- 240,000 a year: eight in each pool robot, four side by side on each half of its floor brush.
- The brush loosens dirt just ahead of the suction slot. Its blades must wipe the pool floor over the whole width.
- Datum: the brush's axis, and the inner end of its core.
- Core: hexagon, 12 mm across flats. Four rings have the first 105 mm of it.
- The pool floor lies 25.4 mm under the axis.
- Fixed walls stand at least 27.5 mm from the axis, in front and behind.
- Speed 124 rpm. Half a brush gets 0.1 N m, so each ring may drag with about 1 N at the floor.
- Tiles, concrete or liner, which must not be scratched; chlorinated water and sand.

The floor and the walls leave little choice of radius: more than 25.4 mm to touch, less than 27.5 mm to turn freely. I take 26.6 mm. The blades then bend by 1.2 mm on the floor and clear the walls by at least 0.9 mm.

The drag must stay near 1 N, so the blades are thin. There are eight, tapering from 1.4 mm at the hub to 0.8 mm at the tip, over a free length of more than 16 mm. TPE bends that far without scratching a liner.

Each ring is 26 mm wide, so four fill 104 mm of the core and the hubs stop on each other. Short rings are also easier to push on than one long sleeve. The hexagon is 11.5 mm across flats and grips the core by its stretch, with a flared lead-in at both ends.

The mould parts halfway along the width. Three gates on the hub fill the thin blades from the inside outward.

CAD program (CadQuery, mm):

```python
"""Blade ring."""

from math import cos, degrees, radians, sin, sqrt, tan
import cadquery as cq


def polar(centre, radius, angle):
    return centre[0] + radius * cos(radians(angle)), centre[1] + radius * sin(radians(angle))


def lean(height, draft=1.0):
    return abs(height) * tan(radians(draft))


TYRE_R = 80
AXLE_Y = 98
AXLE_Z = TYRE_R
RIM_R = 74.5
TYRE_BORE_R = 0.99 * RIM_R  # the tyre is stretched on
TYRE_GROWTH = (RIM_R - TYRE_BORE_R) * RIM_R / TYRE_R  # by so much it runs larger than it is moulded
MODULE = 2
PINION_TEETH = 12
WHEEL_TEETH = 44
BRUSH_REACH = MODULE * (PINION_TEETH + WHEEL_TEETH) / 2
AXLES = {"front": (-AXLE_Y, AXLE_Z), "rear": (AXLE_Y, AXLE_Z)}
BRUSH_ANGLES = {"nose": 207, "floor": 261}  # the second scrubs the floor just ahead of the intake
BRUSHES = {name: polar(AXLES["front"], BRUSH_REACH, angle) for name, angle in BRUSH_ANGLES.items()}
BLADE_BITE = 1.2
BLADE_W = 26
BLADES = 8
BLADE_R = round(BRUSHES["floor"][1] + TYRE_GROWTH + BLADE_BITE, 1)
CORE_AF = 12
GRIP_AF = CORE_AF - 0.5


def lobed_outline(count, root_r, tip_r, root_w, tip_w):
    """Blades, lobes or treads round a hub."""
    corners = [(root_r, -root_w), (tip_r, -tip_w), (tip_r, tip_w), (root_r, root_w)]
    points = [polar((0, 0), r, 360 * k / count + degrees(w / 2 / r)) for k in range(count) for r, w in corners]
    return cq.Workplane("XY").polyline(points).close()


def hexagon(flats, z0, z1, draft=0.0):
    end_flats = flats - 2 * lean(z1 - z0, draft)
    return (
        cq.Workplane("XY", origin=(0, 0, z0))
        .polygon(6, 2 * flats / sqrt(3))
        .workplane(offset=z1 - z0)
        .polygon(6, 2 * end_flats / sqrt(3))
        .loft(ruled=True)
    )


def core_grip(z0, z1):
    """The hexagon by which a soft ring grips the core, with a lead-in at each end."""
    return [hexagon(GRIP_AF, z0, z1), hexagon(CORE_AF + 1.2, z0, z0 + 1.5, 30), hexagon(CORE_AF + 1.2, z1, z1 - 1.5, 30)]


part = lobed_outline(BLADES, 10, BLADE_R, 1.4, 0.8).extrude(BLADE_W)
for tool in core_grip(0, BLADE_W):
    part = part.cut(tool)

result = part
```
